A surge protector's base hangs by a fixed hook on one lip of a 35 mm DIN rail, and this sliding piece must catch the other, snapping on by a push and drawing back with a screwdriver. Measured from the middle of the base's foot plane, the rail face is at z 6.5, the lip is 1 or 1.5 thick and its edge lies near y 17.5. The track is 8.8 wide from z 1.9 to 6.5, with a ledge down to z 6.0 between y 17.75 and 18.8. The base's end wall stands at y 43 to 44.6; its gate is 8.8 wide and 5.4 high, but only 3.2 high in the middle 2.8, where a 3 mm spring, 12.5 long, pushes off the wall with 7 to 15 N. The piece needs 2.8 mm of travel and works from -40 to 70 °C; 50,000 are made a year.

It slides in a plastic track and sees only small forces, so PA6 from a simple two-part mould will do. The body is 8.4 wide, with 0.2 play a side.

The nose reaches to y 15.7. Below, a ramp 2.2 long and 2.5 high lets the rail push the latch back. Above, a flat at z 4.9 leaves 1.6 under the rail face for the thicker lip, and a slope behind it wedges either lip upward. The nose ends up 0.9 to 1.2 mm behind the lip.

The end wall limits the travel both ways. The wide tab meets it from outside, and a step in the top meets it from inside after 2.8 mm. An open channel from y 30.5 holds the spring, with a hole through its floor for a pin that keeps the spring back during assembly. The tab has an 11.6 by 1.6 slot for the screwdriver.

CAD program (build123d, mm):

```python
"""Rail latch."""

from build123d import *

DRAFT = 0.5
PLAY = 0.2  # between moulded pieces
END = 44.6
END_WALL = 1.6
RAIL_Z, RAIL_Y, LIP_SLOT = 6.5, 17.75, 1.6  # EN 60715 rail 35 x 7.5 or 35 x 15: recess 35.5 wide, lips 1 or 1.5 thick
SEAT_END = 41.8
CHEEK_X = 4.4
TRACK_Z = 1.9
LEDGE_Y, LEDGE_Z = RAIL_Y + 1.05, RAIL_Z - 0.5  # the ledge over the latch's nose, which locates the rail's edge
LATCH_X, LATCH_Z, LATCH_NOSE, LATCH_TRAVEL = CHEEK_X - PLAY, (TRACK_Z + 0.1, RAIL_Z - PLAY), 15.7, 2.8
TAB_X, TAB_END, TAB_Z = 7.6, 48.8, (1.2, 7.2)
PRY_X, PRY_Y = 5.8, (END + 1, TAB_END - 1.6)  # slot for a screwdriver
LATCH_RAMP, LATCH_WEDGE, LATCH_STEP_Z = (2.2, 2.5), (16.5, 17.1), 5.2  # the ramp is steep enough for the rail to push the latch back dry
CHANNEL_X, CHANNEL_Y, CHANNEL_Z = 1.7, 30.5, 3
PLANES = {"x": Plane.YZ, "y": Plane.XZ, "z": Plane.XY}


def rect(u, v, r=0):
    """A rectangle's corners; u and v are (from, to), or one number for both sides of the middle."""
    (u0, u1), (v0, v1) = (sorted(s) if isinstance(s, tuple) else (-s, s) for s in (u, v))
    return [(u0, v0, r), (u1, v0, r), (u1, v1, r), (u0, v1, r)]


def pad(axis, start, end, outline, taper=DRAFT, mode=Mode.ADD):
    """Sketches corners (u, v, radius) across an axis and extrudes them from start to end, narrowing by the draft."""
    way = Vector(*(float(axis == a) for a in "xyz"))
    area = sum(a[0] * b[1] - a[1] * b[0] for a, b in zip(outline, outline[1:] + outline[:1]))
    with BuildSketch(Plane(way * start, PLANES[axis].x_dir, PLANES[axis].z_dir)) as sketch:
        Polygon(*[p[:2] for p in outline[::1 if area > 0 else -1]], align=None)  # anticlockwise, also when mirrored
        for u, v, r in (p for p in outline if p[2:] and p[2]):
            fillet(sketch.vertices().sort_by_distance((u, v, 0))[0], r)
    return extrude(sketch.sketch, amount=abs(end - start), dir=way * (end - start), taper=taper, mode=mode)


def cut(axis, start, end, outline, taper=DRAFT):
    return pad(axis, start, end, outline, taper, Mode.SUBTRACT)


z0, z1 = LATCH_Z
lip, top, step = RAIL_Z - LIP_SLOT, LEDGE_Z - 0.15, END - END_WALL - LATCH_TRAVEL - 0.1
with BuildPart() as latch:
    pad("z", z0, z1, rect(LATCH_X, (LATCH_NOSE, END + 1)))
    cut("x", -TAB_X, TAB_X, [(LATCH_NOSE, z0), (LATCH_NOSE + LATCH_RAMP[0], z0), (LATCH_NOSE, z0 + LATCH_RAMP[1])], 0)  # lead-in over the lip of the EN 60715 rail
    cut("x", -TAB_X, TAB_X, [(LATCH_NOSE, lip), (LATCH_WEDGE[0], lip), (LATCH_WEDGE[1], top), (LEDGE_Y + PLAY, top), (LEDGE_Y + PLAY, z1), (LATCH_NOSE, z1)], 0)  # the flat holds the lip, the slope wedges it
    cut("z", LATCH_STEP_Z, z1, rect(TAB_X, (step, END + 1)), 0)  # the housing's end wall stops it both ways
    cut("z", CHANNEL_Z, z1, rect(CHANNEL_X, (CHANNEL_Y, END + 0.5)), -DRAFT)
    cut("z", CHANNEL_Z, z0, rect(CHANNEL_X / 2, (SEAT_END, END)))  # a fixture's pin holds the spring back through here while the housing goes on
    cut("z", z1, CHANNEL_Z, rect(LATCH_X - 1.4, (LATCH_WEDGE[1] + 1.4, CHANNEL_Y - 1.2), 0.4))  # cored out
    for z in TAB_Z:
        pad("z", z0, z, rect(TAB_X, (END, TAB_END), 1.2))
    fillet(latch.edges().group_by(Axis.Z)[-1] + latch.edges().group_by(Axis.Z)[0], 0.5)
    cut("z", TAB_Z[1], TAB_Z[0], rect(PRY_X, PRY_Y, 0.4))

result = latch.part
```
